- Winds up one mandolin string and holds it at pitch.
- Datum: the back of the head, positive away from the wood. The head is 16 mm thick.
- At the front a bushing with a 6.1 mm bore ends at -17.2 mm. At the back lies a plate 1.5 mm thick with a 5.1 mm hole.
- A gear wheel sits from 1.6 to 7.8 mm, with a hole of 5.05 x 4.25 mm. It must turn with the post and stay on it, and the post must not fall out.
- The string, 0.28 to 1.02 mm thick, arrives at -23 mm and pulls sideways with 98 N. Its end must be caught before winding.
- Needed: 24,000 a year, for eight per instrument.
- Touched by hands, and in view.

Everything on this part is round except the drive, so it is turned from C360 brass bar on an automatic lathe, then milled, drilled and gold plated.

The shaft is 6 mm, to run in the bushing. The string pulls 5.8 mm beyond the bushing's edge, so the bending stress there is 98 x 5.8 / 21.2 mm³ = 27 MPa. A 1.6 mm cross hole at -23 mm takes the thickest string with room to thread it. The post goes on to -26 mm and ends in a chamfer.

At the plate the shaft steps down to 5 mm. The step can't pass the 5.1 mm hole, so step and wheel trap the plate between them. Two flats, 4.2 mm apart, drive the wheel. The end is flush with the wheel and has an M3 thread, so a screw can hold the wheel without squeezing it on the plate. The thread leaves only 0.6 mm of wall at the flats, the thinnest place on the part.

CAD program (CadQuery, mm):

```python
"""String post."""

import cadquery as cq

PLATE_T = 1.5
WORM_Z = 6.3
PLAY = 0.1
WHEEL_FACE = 3
WHEEL_Z = PLATE_T + PLAY
WHEEL_H = WORM_Z + WHEEL_FACE / 2 - WHEEL_Z
POST_D, POST_L, POST_SPIGOT, POST_FLATS, POST_HOLE, STRING_HOLE = 6, 26, 5, 4.2, 23, 1.6
POST_TAP = (3, 0.5, 7.5)

POST_TOP = WHEEL_Z + WHEEL_H  # flush, so that the screw tightens on the post and cannot press the wheel onto the plate
POST_PROFILE = [(0, -POST_L), (POST_D / 2 - 0.8, -POST_L), (POST_D / 2, 0.8 - POST_L), (POST_D / 2, 0), (POST_SPIGOT / 2, 0), (POST_SPIGOT / 2, POST_TOP), (0, POST_TOP)]

flats = (
    cq.Workplane("XY", origin=(0, 0, WHEEL_Z))
    .pushPoints([(0, side * (POST_FLATS + POST_D) / 2) for side in (1, -1)])
    .rect(POST_D, POST_D)
    .extrude(WHEEL_H)
)
string_hole = (
    cq.Workplane("XZ", origin=(0, 0, -POST_HOLE))
    .circle(STRING_HOLE / 2)
    .extrude(POST_D, both=True)
)

size, pitch, depth = POST_TAP
post = (
    cq.Workplane("XZ")
    .polyline(POST_PROFILE)
    .close()
    .revolve(360, (0, 0, 0), (0, 1, 0))
    .cut(flats)
    .faces(">Z")
    .workplane(origin=(0, 0, POST_TOP))
    .hole(size, depth)
    .faces(">Z")
    .workplane(origin=(0, 0, POST_TOP))
    .hole(size - pitch, depth + 1.25)
    .cut(string_hole)
)

result = post
```
